Design the air cap of a paint spray gun: it blows air round the paint jet and flattens the jet from two opposite sides into a fan. The painter turns it by hand for an upright or a level fan.

Datum is the nozzle's tip, distances backwards. The tip is 2.5 mm across for 1.5 mm, then widens to 10 mm at 5.5 mm. A hexagon, 11.4 mm across its corners, follows to 9 mm, then a 90° cone, 18.4 mm across at 9 mm and 21 mm at 10.3 mm. The cap seats on that cone. Centre air comes out inside it, fan air outside it, from a flat ring at 12 mm.

A screwed ring pulls the cap back through a slip washer, 33.1 mm bore, whose rear face is at 9.3 mm. The ring's lip has a 33.3 mm bore, and behind it there is 36 mm. A retaining wire begins at 11.15 mm. Air is at 3 bar; expect solvent and knocks. 8,000 a year.

Two horns on a round cap would waste much bar, so the blank is hot forged in CW617N brass, then turned, drilled and chromed. The horns taper towards their tips for draft.

A 4 mm centre hole leaves a 0.75 mm gap round the nozzle's tip. It is cut in the same chucking as the 90° seat, because an eccentric gap would push the spray sideways. A 35.7 mm flange from 9.3 to 11 mm takes the slip washer, and the 33 mm front passes the ring's lip. The horns, which go through first, pass too: the outer corners of their feet stand 32.5 mm across. With 0.4 mm more on the outside of each foot they would stand 33.3 mm across, 0.2 mm more than the washer's bore and with no play in the lip.

Fan air enters a recess round the seat, 1 mm deep and 31 mm across, so both horns are fed at any angle of the cap. A 3 mm drilling rises in each horn. Two jets, 1.5 and 1.3 mm, leave it, tilted 30° forwards; they meet the axis about 9 and 12 mm ahead of the tip. Four 0.7 mm holes in the face blow paint mist away from the horns.

The model, in FreeCAD:

```python
"""Air cap."""

import math
import FreeCAD as App
import Part
from FreeCAD import Vector


def sin(a):
    return math.sin(math.radians(a))


def cos(a):
    return math.cos(math.radians(a))


def tan(a):
    return math.tan(math.radians(a))


CAP_D, CAP_FLANGE, CAP_BACK, CAP_RIM = 33, 9.3, 11, 3.6
HORN_TIP, HORN_ROOT, HORN_TOP = -8.5, (12.2, 7.6, 8.6), (13.6, 4.2, 7.2)   # radius of the middle, depth, width; the feet pass the slip washer
HORN_FEED, JET_ANGLE, JETS, FACE_HOLES = 13.2, 30, [(-1.5, 1.5), (-4.7, 1.3)], [3.6, 5.2]


def drilled(mouth, way, d, depth, angle=118):
    """The room that a drill takes."""
    shank = Part.makeCylinder(d / 2, depth + 1, mouth - way, way)
    point = Part.makeCone(d / 2, 0, d / 2 * tan(90 - angle / 2), mouth + way * depth, way)
    return shank.fuse(point)


def horn_section(z, r, depth, width):
    x, y = width / 2 - 1.5, depth / 2 - 1.5
    corners = [(x, y), (-x, y), (-x, -y), (x, -y)]
    arcs = [
        Part.makeCircle(1.5, Vector(cx, r + cy, z), Vector(0, 0, 1), 90 * i, 90 * i + 90)
        for i, (cx, cy) in enumerate(corners)
    ]
    edges = []
    for arc, following in zip(arcs, arcs[1:] + arcs[:1]):
        edges += [arc, Part.makeLine(arc.Vertexes[-1].Point, following.Vertexes[0].Point)]
    return Part.Wire(edges)


def cap_holes():
    """Horn feeds, horn jets and the face holes that keep the horns clean."""
    for side in (1, -1):
        yield drilled(Vector(0, side * HORN_FEED, CAP_BACK), Vector(0, 0, -1), 3, 16.3)
        for z, d in JETS:
            mouth = Vector(0, side * (HORN_FEED - 5 * cos(JET_ANGLE)), z - 5 * sin(JET_ANGLE))
            yield drilled(mouth, Vector(0, side * cos(JET_ANGLE), sin(JET_ANGLE)), d, 4.6)
        for r in FACE_HOLES:
            yield drilled(Vector(0, side * r, 0), Vector(0, 0, 1), 0.7, 3.6)


start, end = Vector(11 / 2, 0, 0), Vector(CAP_D / 2, 0, CAP_RIM)
chord = end - start
sag = 36 - math.sqrt(36**2 - (chord.Length / 2) ** 2)
middle = (start + end) * 0.5 + Vector(chord.z, 0, -chord.x) * (sag / chord.Length)
front = Part.Arc(start, middle, end).toShape()
outline = Part.makePolygon([
    end,
    Vector(CAP_D / 2, 0, CAP_FLANGE),
    Vector(35.7 / 2, 0, CAP_FLANGE),
    Vector(35.7 / 2, 0, CAP_BACK),
    Vector(31 / 2, 0, CAP_BACK),
    Vector(31 / 2, 0, 10),
    Vector(20.4 / 2, 0, 10),
    Vector(16 / 2, 0, 7.8),
    Vector(16 / 2, 0, 4.8),
    Vector(4 / 2, 0, 1.2),
    Vector(4 / 2, 0, 0),
    start,
])
body = Part.Face(Part.Wire([front] + outline.Edges)).revolve(Vector(0, 0, 0), Vector(0, 0, 1), 360)

horn = Part.makeLoft([horn_section(HORN_TIP, *HORN_TOP), horn_section(CAP_RIM + 1, *HORN_ROOT)], True)
tip = min(horn.Faces, key=lambda face: face.CenterOfMass.z)
horn = horn.makeFillet(0.6, tip.Edges)

cap = body.fuse(horn).fuse(horn.rotated(Vector(0, 0, 0), Vector(0, 0, 1), 180))
for hole in cap_holes():
    cap = cap.cut(hole)

result = cap
Part.show(result)
```
